The lower ring of the helicopter's swashplate must rise and tilt but not turn with the rotor. A pin on that ring carries a small plastic shoe; please design the upright that guides it.

It stands on the flat front face of the top mast block. That face is 10 mm high and has two M3 threads 28 mm apart on its middle line, which is the datum. The shoe's centre is 33 mm above the datum at mid-stroke and 2 mm ahead of the face. It moves 12 mm up and down with the lift, and tilting by 8 degrees at 60 mm from the mast adds 8.4 mm each way.

The shoe has a waist of 6.5 mm, 5.8 mm long, between two flanges of 9.5 mm, and is in one piece. It has to rock as the ring tilts. Allow 10 N sideways. There is spray and dust. 300 a year.

The shoe needs 12 + 8.4 = 20.4 mm of travel each way, so the slot allows 22. It is 6.6 mm wide, 0.1 mm more than the waist. I mill the guide from 4 mm aluminium plate: in a 5.8 mm waist that leaves 0.9 mm on each side for the shoe to rock.

A one-piece shoe cannot enter a plain slot. So the slot's lower end opens into a 10 mm hole that passes a flange. Once the guide is screwed on, the mast block covers part of that hole and the shoe cannot leave. In normal travel the shoe's centre stays above it.

The post is 16 mm wide, which leaves 4.7 mm on each side of the slot, ample for 10 N. It spreads to a foot 38 mm wide for the two screws. The slot is closed at the top, which ties both legs together.

CAD program (CadQuery, mm):

```python
"""Swash guide. Origin midway between its screws, on the mast block's face; y points up and z forward."""

import cadquery as cq

CLEAR = {3: 3.4, 4: 4.5, 5: 5.5, 6: 6.6}  # clearance holes, ISO 273
TOP_Z, TOP_T = 430, 10  # top mast block
STILL_Z = 468
GUIDE_T = 4
GUIDE_SCREWS = (-14, 14)
GUIDE_TRAVEL = 20
SHOE_D = 6.5
SHOE_FLANGE = 9.5

middle = STILL_Z - TOP_Z - TOP_T / 2
top = middle + GUIDE_TRAVEL + 8
slot_w = SHOE_D + 0.1

guide = (
    cq.Workplane("XY")
    .polyline([(-19, -5), (19, -5), (19, 5), (8, 16), (8, top), (-8, top), (-8, 16), (-19, 5)])
    .close()
    .extrude(GUIDE_T)
    .edges("|Z and (<X or >X or >Y)")
    .fillet(3)
    .edges("|Z")
    .edges(cq.selectors.BoxSelector((-9, 15, -1), (9, 17, GUIDE_T + 1)))
    .fillet(4)
)

guide = (
    guide.copyWorkplane(cq.Workplane("XY"))
    .pushPoints([(0, middle)])
    .slot2D(2 * GUIDE_TRAVEL + 4 + slot_w, slot_w, 90)
    .cutThruAll()
    .pushPoints([(0, middle - GUIDE_TRAVEL - 6)])
    .circle(SHOE_FLANGE / 2 + 0.25)  # lets the shoe in; the top block then covers its lowest 3 mm
    .cutThruAll()
    .pushPoints([(x, 0) for x in GUIDE_SCREWS])
    .circle(CLEAR[3] / 2)
    .cutThruAll()
)

result = guide
```
